A speed controller hangs under each arm of our drone, in the propeller's downwash. Its lid exists; design the tub below it, which must carry off about 45 W.

Measure from the middle of the tub's rim, x along the arm, depths downward. The lid's edge is 130 × 58 mm with 6 mm corners. A rubber gasket 1.5 mm thick lies between and should end up at 1.2. The circuit board is 122 × 51 mm, its underside 20.8 mm deep, with holes at (±56, ±14). Posts of the lid stand on the board there, with pilot holes for 2.9 mm screws that come from below.

The hot transistors sit over a 32 × 44 mm area centred at x = 19. A soft thermal pad of 3 W/mK, 1.5 mm thick, goes under them and should be squeezed to 1.2.

Spray and hose water hit it from all sides. Quantity: 80,000 a year.

Heat decides the material: the tub is the heat sink, so it is die-cast in A380 with its fins in the cavity.

A plinth of 33 × 45 mm rises from the floor to 1.2 mm below the board. The pad asked for can't be squeezed into that gap: even a soft pad pushes back with some 0.05 MPa, or 70 N, and the board, 1.6 mm of FR4 held only at its ends 112 mm apart, would bow by about 1 mm under that, even with its ends held rigidly. The board would give way instead, and the pad would stay near 1.5 mm and cost up to 16 °C. So a 3 W/mK gap filler takes the pad's place: 1.8 ml is dispensed on the plinth, the screws draw the board down on its bosses while the filler is soft, and it cures there. It fills the 1.2 mm without a lasting push, and costs 45 × 0.0012 / (3 × 0.032 × 0.044) = 13 °C. Below the floor stand 17 fins, 2.2 mm thick at the root and 4.5 mm deep, at a pitch of 5.6 mm. They roughly double the bottom's surface. They stop at x = ±46, so the screws' heads at ±56 have flat seats.

Four bosses hold the board at its height. One screw through each clamps tub, board and lid together, so the gasket needs no fastening of its own. But the screws' holes go through the floor, where the gasket doesn't reach, and hose water could creep past bare heads to the live board. So each screw is fitted with a ring of neutral-curing silicone sealant under its head.

Walls are 1.8 mm at the rim and the floor is 2 mm, with 1.5° of draft. Four round ribs stand on the long walls. Paint protects it from the spray.

The model, in build123d:

```python
"""Controller housing. A finned tub; the board lies on four bosses and, through a gap filler, on the floor's plinth.

The origin is on the arm tube's axis, under the rotor, with z up; the middle of the tub's rim is at (-131, 0, -31.2).
"""

import math
from build123d import *

ESC_X, ESC_L, ESC_W = -131, 130, 58
ESC_SEAM, ESC_FLOOR, ESC_BOARD_Z, FIN_PITCH = -30, -57, -52, 5.6
ESC_SCREWS = [(x, y) for x in (-56, 56) for y in (-14, 14)]
ESC_RIM = ESC_SEAM - 1.2
ESC_RIB_X = 30
PAD_X = 19
PAD_SIZE = (32, 44, 2)
PAD_GAP = 1.2  # for a filler that cures in place; a squeezed pad would bow the board
CUT = Mode.SUBTRACT
X = Vector(1, 0, 0)
Z = Vector(0, 0, 1)
ORIGIN = Vector(0, 0, 0)


def sin(degrees):
    return math.sin(math.radians(degrees))


def tan(degrees):
    return math.tan(math.radians(degrees))


def level(z, x=0, y=0):
    return Plane((x, y, z), x_dir=X, z_dir=Z)


def outline(plane, corners):
    """A sketch through corners (x, y) or (x, y, radius)."""
    runs = []
    for before, corner, after in zip(corners[-1:] + corners[:-1], corners, corners[1:] + corners[:1]):
        here = Vector(corner[:2])
        if len(corner) < 3 or not corner[2]:
            runs.append([here])
            continue
        back, on = (Vector(before[:2]) - here).normalized(), (Vector(after[:2]) - here).normalized()
        half = back.get_angle(on) / 2
        reach = corner[2] / tan(half)
        runs.append([here + back * reach, here + (back + on).normalized() * (corner[2] / sin(half) - corner[2]), here + on * reach])
    edges = []
    for run, following in zip(runs, runs[1:] + runs[:1]):
        if len(run) == 3:
            edges.append(Edge.make_three_point_arc(*run))
        if (following[0] - run[-1]).length > 1e-6:
            edges.append(Edge.make_line(run[-1], following[0]))
    return plane * Face(Wire(edges))


def inset(corners, by):
    """The same corners with every side moved inward."""
    turn = math.copysign(1, sum(a[0] * b[1] - a[1] * b[0] for a, b in zip(corners, corners[1:] + corners[:1])))
    moved = []
    for before, corner, after in zip(corners[-1:] + corners[:-1], corners, corners[1:] + corners[:1]):
        here = Vector(corner[:2])
        a, b = (here - Vector(before[:2])).normalized(), (Vector(after[:2]) - here).normalized()
        here += Z.cross(a + b) * (turn * by / (1 + a.dot(b)))
        radius = max(corner[2] - math.copysign(1, turn * a.cross(b).Z) * by, 0.2) if len(corner) > 2 and corner[2] else 0
        moved.append((here.X, here.Y, radius))
    return moved


def box(x0, x1, y0, y1, r=0):
    return [(x0, y0, r), (x1, y0, r), (x1, y1, r), (x0, y1, r)]


def oblong(length, width, r=0):
    return box(-length / 2, length / 2, -width / 2, width / 2, r)


def lofted(sketches, ruled=True):
    return Solid.make_loft([sketch.outer_wire() for sketch in sketches], ruled)


def prism(plane, corners, height, draft=0, both=False, along=None):
    """An extrusion that narrows by its draft; both: to each side of the plane; along: at a slant."""
    step = plane.z_dir * height if along is None else along * (height / along.dot(plane.z_dir))
    if not draft:
        return Solid.extrude(outline(plane, corners).moved(Pos(-step if both else ORIGIN)), step * (2 if both else 1))
    end = outline(plane, inset(corners, step.length * tan(draft)))
    return lofted([end.moved(Pos(-step))] * both + [outline(plane, corners), end.moved(Pos(step))])


def rod(start, direction, d, length, draft=0):
    plane = Plane(Vector(start), z_dir=direction)
    return Solid.make_cone(d / 2, d / 2 - length * tan(draft), length, plane) if draft else Solid.make_cylinder(d / 2, length, plane)


def esc_screws():
    return [(ESC_X + x, y) for x, y in ESC_SCREWS]


seam, depth = level(ESC_RIM, ESC_X), ESC_FLOOR - ESC_RIM
with BuildPart() as housing:
    add(prism(seam, oblong(ESC_L, ESC_W, 6), depth, 1.5))
    add([rod((ESC_X + x, side * (ESC_W / 2 - 2), ESC_RIM), -Z, 7, -depth, 1.5) for x in (-ESC_RIB_X, ESC_RIB_X) for side in (1, -1)])
    add(prism(seam, oblong(ESC_L - 3.6, ESC_W - 3.6, 4.2), depth + 2, 1.5), mode=CUT)
    add(prism(level(ESC_BOARD_Z - PAD_GAP, ESC_X + PAD_X), inset(oblong(*PAD_SIZE), -0.5), ESC_FLOOR + 1 - ESC_BOARD_Z + PAD_GAP, -5))
    with Locations((ESC_X, 0, 0)), GridLocations(FIN_PITCH, 0, 17, 1):
        add(prism(level(ESC_FLOOR + 0.5), oblong(2.2, ESC_W - 2), -5, 3))
    for x, y in esc_screws():
        add(rod((x, y, ESC_FLOOR + 1), Z, 7.6, ESC_BOARD_Z - ESC_FLOOR - 1, 3))
        add(rod((x, y, ESC_BOARD_Z), -Z, 3.5, 8, 1), mode=CUT)  # sealant under the screw's head shuts it

result = housing.part
```
